- Carries a toy robot's head, which a child turns by hand and which must stay put.
- Datum: turning axis, and the body's roof as z 0; y runs back, mm.
- Roof: two 2.6 screws come up at (−3.5, −8) and (3.5, 8). It is flat from y −11.8 to 10.6, slopes away in front of that and curves down behind it, to z −1.1 at y 17.4.
- Head: its underside runs at z 18 as far as 15 in front of the axis, where the chin begins to dip, to z 16.3 at 22. Its bearing is a 7.3 bore up to z 24.05, with a 9.5 seat on top for a 7 × 1.5 rubber ring, under an 11 mm washer and a 2.6 × 8 screw.
- Turn limit: the head has a curved slot, 4.8 wide, at radius 10 behind the axis, for 45 degrees each way.
- Chest front: leaves a gap 24 wide from y −13.6 back to y 9.3, tapering forward to 2.4 at y −19.9; behind that the roof is free.
- Loads: 20 N sideways at z 43; 20 N twisting at 37 from the axis.
- 60,000 a year, indoors.

ABS is strong enough here, and moulding it as a cup open downward, with 2 mm walls, puts both roof screws out of sight.

The head turns on a 7.1 mm spigot. The sideways push gives 20 × 25 = 500 N mm, or 500 / 35 = 14 MPa at its foot. The spigot ends 0.15 mm above the head's bearing, so the screw clamps the washer to the spigot and leaves the head free. The rubber ring is squeezed from 1.5 to 1.2 mm and gives the friction.

A 4.4 mm peg at radius 10 runs in the head's slot. A hard twist loads it with 20 × 37 / 10 = 74 N, or 5 MPa in shear. The column is 23.4 mm wide to pass the chest's gap, and widens to 39.6 mm behind it. Its foot is flat, so a slit stays open under its rear, where the roof curves down, up to 1.1 mm high; both screw posts stand on the flat. To close the slit, the rear walls must be drawn down to the roof's curve. Its front upper edge slopes away so that the chin can swing over.

CAD program (CadQuery, mm):

```python
"""Neck; z runs up from the ground, and the body's roof lies at DECK."""

import math
import cadquery as cq

WALL = 2
DRAFT = 1
LARGE = 2.6  # thread-forming screws
PILOT = {LARGE: 2.1}
BOSS = {LARGE: 5.6}
DECK = 103
SHOULDER_END = 9
NECK = [(1, -19.5), (11.7, -13.3), (11.7, 16), (-11.7, 16), (-11.7, -13.3), (-1, -19.5)]
NECK_LOUVRES = [(113.6, -18.7), (116, -18.2)]  # z and y of their steps
NECK_TOP, SPIGOT_D, SPIGOT_TOP = 120.8, 7.1, 127.2
NECK_SCREWS = [(-3.5, -8), (3.5, 8)]
STOP_R = 10
STOP_D = 4.4


def lean(height, draft=DRAFT):
    return abs(height) * math.tan(math.radians(draft))


def turned(corners, at=(0, 0)):
    """A section of (radius, height) corners, revolved."""
    return (
        cq.Workplane("XZ", origin=(*at, 0))
        .polyline(corners)
        .close()
        .revolve(360, (0, 0, 0), (0, 1, 0))
    )


def pilot(at, screw, z0, z1):
    """The cored hole in which a screw forms its thread, with a lead-in chamfer at its mouth z0."""
    way, r, taper = math.copysign(0.3, z1 - z0), PILOT[screw] / 2, lean(z1 - z0, 0.6) / 2
    return turned([(0, z0 - way), (r + taper + 0.6, z0 - way), (r + taper, z0 + way), (r - taper, z1), (0, z1)], at)


def wing_section(inset):
    y0, y1 = SHOULDER_END + 0.4, 17.4
    return (
        cq.Sketch()
        .rect(2 * (19.8 - inset), y1 - y0 - 2 * inset)
        .vertices()
        .fillet(max(1.5 - inset, 0.2))
    )


def neck_form(inset=0):
    base = DECK - (1 if inset else 0)
    column = cq.Workplane("XY", origin=(0, 0, base)).polyline(NECK).close()
    if inset:
        column = column.offset2D(-inset)
    column = column.extrude(NECK_TOP - inset - base, taper=DRAFT)

    height = 125 - base
    shoulder = (
        cq.Workplane("YZ")
        .polyline([(0, 90), (25, 90), (25, 119.6), (0, 118.9)])
        .close()
        .extrude(60, both=True)
        .translate((0, 0, -inset))
    )
    wing = (
        cq.Workplane("XY", origin=(0, (SHOULDER_END + 0.4 + 17.4) / 2, base))
        .placeSketch(
            wing_section(inset),
            wing_section(inset + lean(height)).moved(cq.Location((0, 0, height))),
        )
        .loft(ruled=True)
        .intersect(shoulder)
    )
    return column.union(wing)


def louvre(z, y):
    """A recess with a sloping back, widening upward by 2 degrees."""
    grow = lean(125 - z, 2)
    slope = 5 / 8.6
    back = math.hypot(1, slope)
    return (
        cq.Workplane("XY", origin=(0, 0, z))
        .polyline([(1.2, -21), (1.2, y), (9.8, y + 5), (9.8, -21)])
        .close()
        .workplane(offset=125 - z)
        .polyline([
            (1.2 - grow, -21),
            (1.2 - grow, y + grow * (back - slope)),
            (9.8 + grow, y + 5 + grow * (back + slope)),
            (9.8 + grow, -21),
        ])
        .close()
        .loft(ruled=True)
    )


def make_neck():
    neck = neck_form()

    for z, y in NECK_LOUVRES:  # the recess under the chin, open upward
        recess = louvre(z, y)
        neck = neck.cut(recess).cut(recess.mirror("YZ"))

    chin = turned([(14.5, NECK_TOP), (21, NECK_TOP - 1.5), (21, NECK_TOP + 1), (14.5, NECK_TOP + 1)])
    front = cq.Workplane("XY").box(50, 25, 20).translate((0, -12.5, 120))
    neck = neck.cut(chin.intersect(front))  # the chin swings over this

    neck = neck.cut(neck_form(WALL))

    boss_r, boss_top = (BOSS[LARGE] - 0.4) / 2, NECK_TOP - 1
    for at in NECK_SCREWS:
        neck = neck.union(
            turned([(0, DECK), (boss_r, DECK), (boss_r + lean(boss_top - DECK, 0.6), boss_top), (0, boss_top)], at)
        )
    for at in NECK_SCREWS:
        neck = neck.cut(pilot(at, LARGE, DECK, NECK_TOP - 3))

    # spigot and stop
    spigot = turned([
        (0, NECK_TOP - 1),
        (SPIGOT_D / 2 + 0.06, NECK_TOP - 1),
        (SPIGOT_D / 2 - 0.02, SPIGOT_TOP - 0.5),
        (SPIGOT_D / 2 - 0.35, SPIGOT_TOP),
        (0, SPIGOT_TOP),
    ])
    stop_top = NECK_TOP + 2.2
    stop = turned(
        [
            (0, NECK_TOP - 1),
            (STOP_D / 2, NECK_TOP - 1),
            (STOP_D / 2, stop_top - 0.5),
            (STOP_D / 2 - 0.35, stop_top),
            (0, stop_top),
        ],
        (0, STOP_R),
    )
    neck = neck.union(spigot).union(stop)
    return neck.cut(pilot((0, 0), LARGE, SPIGOT_TOP, NECK_TOP - 3))


result = make_neck()
```
